Lower half of a toy quadcopter's slide-out battery. Floor z = 0, tail toward +y, millimetres.

- Bay: 28.3 wide, rails at z = 10.3, tail wall at y = 37. A keyway 2 wide at x = 9.2 reaches down to z = 8.8; use it so that the pack cannot enter upside down.
- Lid: meets this part at z = 16 and has 1.3 pegs, 1.6 long, at (±9, -24.6).
- Cell: 25 x 52 x 8, y = -21.5 to 30.5, underside at z = 11.4, with a 1.5 foam pad behind it.
- Power socket: 8 x 4.4, flange 10.4 x 1.2, mouth at y = -28.5, centred on z = 16.
- Charge board: 25.2 x 9.7 x 0.8, underside at z = 12.3, front edge at y = 33.2, 2.4 holes at (±7.4, 40.4). Its USB socket, 7.5 wide, opens at y = 43.55; plugs push with 35 N. Its charge lamp, at x = 10.4, shines out through the tail wall.
- The lid's latch must stop after 2.2 of travel, at z = 18.

A thumb pulls the pack out. 200,000 a year.

With 28.3 mm of bay and a 25 mm cell, each side has 1.65 mm for the wall and the clearances on both its faces, so I make the walls 1 mm. ABS moulds well at that and welds to a lid of its own kind. The case is 28 mm wide and 72.5 long, parted at the weld seam.

Ribs hold the cell at its front, and a 1.1 mm wall behind it squeezes the foam pad to about 1 mm. The board rests on two ledges and two shouldered pegs. The pegs, 2.2 mm thick, take the USB plug's push: 35 N over two pegs is 4.6 MPa in shear. They run on up to z = 18, where they stop the latch. The board stays 0.55 mm clear of the cell's wall, so its heat has no direct path there.

A rib 1.2 mm high under the front passes the keyway only when the pack is upright. Side flanges, reaching x = ±16.2, stop the pack at the tail wall. Two 1 mm ridges under the tail give the thumb its grip.

The model, in CadQuery:

```python
"""Battery case."""

import math
import cadquery as cq

WALL = 1.2
THIN_WALL = 1.1
RIB = 1.0
DRAFT = 1.0
RIB_DRAFT = 0.7
INSIDE_ROUND = 0.4
SEAM_GAP, SLIDE_GAP = 0.1, 0.2
PLAN = [(0, -42.1), (16.2, -42.1), (20.4, -38.4), (20.4, 6), (17, 37), (0, 37)]
TAIL_Y = PLAN[-1][1]
TAPE_SIZE = (18, 3.5, 1.5)
CELL_SIZE = (25, 52, 8)
CELL_Y = 4.5
PACK_HALF, PACK_Y, PACK_Z, PACK_SPLIT_Z, PACK_WALL = 14, -28.5, 10.4, 16, 1  # 25.8 x 8.8 inside: the cell may swell by a tenth
PACK_PEG, PACK_PEG_D, PACK_BOSS_D = (9, -24.6), 1.3, 3.4
CELL_STOP_Y, GRIP_Y, GRIP = CELL_Y + CELL_SIZE[1] / 2 + 0.7 * TAPE_SIZE[2], (40, 42.4), 1
CHARGER_Z = 12.3
CHARGER_THICK = 0.8
CHARGER_PEG = (7.4, 40.4)
CHARGER_PEG_D = 2.2
CHARGER_TOP, CHARGER_POST = CHARGER_Z + CHARGER_THICK, (10.6, 37)
CHARGE_LAMP_X = 10.4
USB_SIZE = (7.5, 5, 2.5)
PACK_TOP, CAP_HALF, CAP_END_Y = 21.3, 16.2, 44
LATCH_STROKE = 2.2
KEY_X, KEY_Y, KEY_H = 9.2, (-25.5, -14), 1.2  # keeps the pack from going in upside down, with its poles reversed
POWER_W = 8
POWER_H = 4.4
POWER_FLANGE = (10.4, 1.2)


def slope(degrees):
    return math.tan(math.radians(degrees))


def both_sides(place):
    x, y = place
    return [(x, y), (-x, y)]


def shifted(half, inward):
    """Half an outline with each edge moved inward by its own distance."""
    lines = []
    for a, b, distance in zip(half, half[1:], inward):
        normal = cq.Vector(a[1] - b[1], b[0] - a[0], 0).normalized()
        lines.append((normal.x, normal.y, normal.x * a[0] + normal.y * a[1] + distance))
    lines = [(1, 0, 0), *lines, (1, 0, 0)]
    return [((c * e - b * f) / (a * e - b * d), (a * f - c * d) / (a * e - b * d)) for (a, b, c), (d, e, f) in zip(lines, lines[1:])]


def whole(half):
    return half[1:-1] + [(-x, y) for x, y in half[-2:0:-1]]


def block(x, y, z0, z1, draft=RIB_DRAFT):
    """A rectangular rib, post or core of that size at z0, which narrows toward z1."""
    width, length = abs(x[1] - x[0]), abs(y[1] - y[0])
    narrowing = 2 * abs(z1 - z0) * slope(draft)
    return (
        cq.Workplane("XY", origin=(sum(x) / 2, sum(y) / 2, z0))
        .rect(width, length)
        .workplane(offset=z1 - z0)
        .rect(width - narrowing, length - narrowing)
        .loft(ruled=True)
    )


def pins(places, d, z0, z1, draft=DRAFT):
    """Round bosses or cores of diameter d at z0, which narrow toward z1."""
    tip = d / 2 - abs(z1 - z0) * slope(draft)
    cone = cq.Solid.makeCone(d / 2, tip, abs(z1 - z0), dir=cq.Vector(0, 0, math.copysign(1, z1 - z0)))
    return cq.Workplane("XY", origin=(0, 0, z0)).pushPoints(places).eachpoint(lambda loc: cone.moved(loc), True)


def about(middle, size):
    return middle - size / 2, middle + size / 2


def pack_plan(inset):
    half = [(0, PACK_Y), (PACK_HALF - 1.2, PACK_Y), (PACK_HALF, PACK_Y + 3), (PACK_HALF, CAP_END_Y - 1.5), (PACK_HALF - 1.5, CAP_END_Y), (0, CAP_END_Y)]
    return whole(shifted(half, [inset] * 5))


def pack_half(z, wall=0.0):
    """Half of the case's outside, or of its hollow, from the weld seam to height z."""
    return (
        cq.Workplane("XY", origin=(0, 0, PACK_SPLIT_Z))
        .polyline(pack_plan(wall))
        .close()
        .workplane(offset=z - PACK_SPLIT_Z)
        .polyline(pack_plan(wall + abs(z - PACK_SPLIT_Z) * slope(DRAFT)))
        .close()
        .loft(ruled=True)
    )


def socket_notch():
    return block(about(0, POWER_W + 0.3), (PACK_Y - 1, PACK_Y + 1.5), PACK_SPLIT_Z, PACK_SPLIT_Z - (POWER_H / 2 + 0.15))


def charge_notches():
    """In the case's tail wall, for the USB socket and the charge lamp; the lid's rim closes them."""
    y = (CAP_END_Y - 1.6, CAP_END_Y + 1)
    return [block(about(0, USB_SIZE[0] + 0.7), y, PACK_SPLIT_Z, CHARGER_TOP - SLIDE_GAP), block(about(CHARGE_LAMP_X, 1.3), y, PACK_SPLIT_Z, CHARGER_TOP + 0.6)]


def pack_shell(z, thick):
    """The shell, stop flanges, the seat of the socket, and the cell's front stops."""
    floor, behind = z + thick, PACK_Y + PACK_WALL + POWER_FLANGE[1] + SEAM_GAP
    shell = pack_half(z).faces("<Z").edges().fillet(0.8)
    for side in (1, -1):
        shell = shell.union(block((side * (PACK_HALF - 0.6), side * CAP_HALF), (TAIL_Y + 0.25, TAIL_Y + 1.5), PACK_SPLIT_Z, z + 0.4))
    shell = shell.cut(pack_half(floor, PACK_WALL).faces("<Z").edges().fillet(INSIDE_ROUND))
    for side in (1, -1):
        shell = shell.union(block((side * (POWER_W / 2 + 0.15), side * (POWER_W / 2 + 1.4)), (behind, CELL_Y - CELL_SIZE[1] / 2), floor, PACK_SPLIT_Z))
    return shell.cut(socket_notch()).union(pins(both_sides(PACK_PEG), PACK_BOSS_D, floor, PACK_SPLIT_Z))


def make_battery_case():
    floor = PACK_Z + PACK_WALL
    case = (
        pack_shell(PACK_Z, PACK_WALL)
        .union(block(about(0, TAPE_SIZE[0] + 1), (CELL_STOP_Y, CELL_STOP_Y + THIN_WALL), floor, PACK_SPLIT_Z))
        .union(block(about(KEY_X, RIB + 0.1), KEY_Y, PACK_Z, PACK_Z - KEY_H))
    )
    # ridges under the tail, for the thumb that pulls the pack
    for y in GRIP_Y:
        case = case.union(block(about(0, 2 * PACK_HALF - 6), about(y, WALL), PACK_Z, PACK_Z - GRIP, 6))
    # the charge board lies on two ledges and two shouldered pegs, whose tips stop the latch
    for side in (1, -1):
        case = case.union(block((side * CHARGER_POST[0], side * (PACK_HALF - 0.5)), about(CHARGER_POST[1], WALL), floor, CHARGER_Z))
    case = case.union(pins(both_sides(CHARGER_PEG), CHARGER_PEG_D + 1, floor, CHARGER_Z))
    case = case.union(pins(both_sides(CHARGER_PEG), CHARGER_PEG_D, CHARGER_Z, PACK_TOP - THIN_WALL - LATCH_STROKE))
    for notch in charge_notches():
        case = case.cut(notch)
    return case.cut(pins(both_sides(PACK_PEG), PACK_PEG_D + 0.2, PACK_SPLIT_Z, floor + 0.6, RIB_DRAFT))


result = make_battery_case()
```
